- Rear half of a toy drone's camera case; it also hinges the camera for aiming by hand, level to 45° down.
- Datum: tilt axis, along x; y to the rear, z up, camera level.
- Front half: meets it at y −9.5, 26 × 16 mm with 1.8 mm corners, centred at z −4.5.
- Between the halves lies a 0.8 mm circuit board, which gets warm. Two 1.4 × 6 mm screws at x ±9, z −4.5 come from the rear and need at least 4 mm in the front half.
- Fork on the craft: about 2.4 mm wide at the axis, drawn together by a 1.7 mm screw along it.
- Stops on the fork: one meets the case's top at y −8.8 when level. The other meets the rear face, 2 to 7 mm below the axis, at 45°.
- A 1.4 mm cable leaves at the +x side, z −8.5, and must not pull on the board.
- 50,000 a year.

Hinge, stops and cover fall on one shallow ABS moulding, 5 mm deep from seam to rear face, with 1 mm walls.

A lug 2.4 mm thick and 2.8 mm in radius reaches back to the tilt axis. Its flat sides are the friction faces when the fork is drawn in, and a 1.85 mm hole lets the screw pass freely.

The rear face serves as the 45° stop, so it stays plain where the fork touches. Six cooling slots begin 7.2 mm below the axis, just past that contact.

Screw heads sink into wells, down to 1 mm from the seam. A 6 mm screw then has 6 − 1 − 0.8 = 4.2 mm left for the front half.

At the side, a notch 1.2 mm deep takes the 1.4 mm cable. Closing the case pinches it by 0.2 mm, which steadies it but doesn't stop a tug: the wall grips only 1 × 1.4 mm of soft PVC, at about 3 MPa, so friction of 0.4 on two faces holds 2 × 0.4 × 4.2 = 3.4 N, and a hand easily pulls 10 N. With the pinch alone, the solder would take the rest. The cable therefore gets a tight knot just inside the wall, about 4 mm across and laid flat below the screw well, with slack from there to the board; it can't pass the notch. The room there is 4.4 mm high and 4 mm deep. The knot is tied before the cable is soldered, uses up some 15 mm of it, and covers one of the six cooling slots. Two slides form the lug's sides and hole.

CAD program (OpenSCAD, mm):

```openscad
// Camera back. With the lug that lies in the bracket's fork.

$fn = 96;
eps = 0.01;

WALL = 1;
DRAFT = 0.6;
BIG = 1.7;
SMALL_CLEAR = 1.7;
SMALL_HEAD = 3.0;
CASE_W = 26;
CASE_H = 16;
CASE_MID = -4.5;
CASE_R = 1.8;
CASE_DRAFT = 1.5;
CASE_SEAM = -9.5;
CASE_BACK = -4.5;
CASE_SCREWS = [[9, CASE_MID], [-9, CASE_MID]];
CAMERA_LEAD_D = 1.4;
CAMERA_LEAD_Z = -8.5;
CAMERA_LEAD_GRIP = 0.2;
LUG_T = 2.4;
LUG_R = 2.8;

// A boss or cored hole along z, d across at start and widening by its draft toward end.
module pin(d, start, end, draft = DRAFT) {
    length = abs(end - start);
    wide = d / 2 + length * tan(draft);
    translate([0, 0, min(start, end)])
        cylinder(h = length, r1 = end > start ? d / 2 : wide, r2 = end > start ? wide : d / 2);
}

// A seat or short hole along z, without draft.
module bore(d, start, end) {
    translate([0, 0, min(start, end)])
        cylinder(h = abs(end - start), d = d);
}

// A rib or pocket up along z, of that size at start and widening by its draft toward end.
module pad(length, width, start, end, draft = DRAFT) {
    grow = 2 * (end - start) * tan(draft);
    translate([0, 0, start])
        linear_extrude(height = end - start, scale = [1 + grow / length, 1 + grow / width])
            square([length, width], center = true);
}

// Lays a shape drawn in x and y upright in the XZ plane, with its z toward -y.
module upright() {
    rotate([90, 0, 0]) children();
}

// Half of the camera's case, from its seam to the face at CASE_BACK; with a wall, the room inside it.
module case_half(wall = 0) {
    over = wall > 0 ? eps : 0;
    r = CASE_R - wall;
    depth = CASE_BACK - CASE_SEAM - wall;
    upright()
        translate([0, CASE_MID, wall - CASE_BACK])
            hull()
                for (i = [1, -1], j = [1, -1])
                    translate([i * (CASE_W / 2 - CASE_R), j * (CASE_H / 2 - CASE_R), 0])
                        cylinder(h = depth + over, r1 = r - depth * tan(CASE_DRAFT), r2 = r + over * tan(CASE_DRAFT));
}

module lug() {
    rotate([90, 0, 90])
        linear_extrude(height = LUG_T, center = true) {
            circle(LUG_R);
            polygon([
                [CASE_BACK - 0.5, -LUG_R - 0.2],
                [0, -LUG_R],
                [0, LUG_R],
                [CASE_BACK - 0.5, LUG_R + 0.2]
            ]);
        }
}

module cooling_slots() {
    upright()
        translate([0, CASE_MID - 4.5, -CASE_BACK - eps])
            linear_extrude(height = WALL + 2 * eps)
                for (i = [-2.5 : 2.5])
                    translate([i * 3.6, 0])
                        hull()
                            for (j = [1, -1])
                                translate([0, j * (3.6 - 1.2) / 2]) circle(d = 1.2);
}

// The camera's lead is laid into this notch at the seam, where the two halves pinch it; a knot inside the wall takes any pull.
module lead_notch() {
    upright()
        translate([CASE_W / 2, CAMERA_LEAD_Z, 0])
            pad(4 * WALL, CAMERA_LEAD_D, CAMERA_LEAD_GRIP - CAMERA_LEAD_D - CASE_SEAM, -CASE_SEAM + eps, draft = 5);
}

difference() {
    union() {
        difference() {
            union() {
                case_half();
                lug();
            }
            case_half(WALL);
        }
        upright()
            for (p = CASE_SCREWS)
                translate(p)
                    pin(SMALL_HEAD + 2 * WALL - 0.2, -CASE_SEAM, WALL - CASE_BACK - eps);
    }
    upright()
        for (p = CASE_SCREWS)
            translate(p) {
                pin(SMALL_HEAD, -CASE_SEAM - 1, -CASE_BACK - eps);
                bore(SMALL_CLEAR, -CASE_BACK, -CASE_SEAM + eps);
            }
    cooling_slots();
    lead_notch();
    rotate([90, 0, 90])
        bore(BIG + 0.15, -LUG_T, LUG_T);
}
```
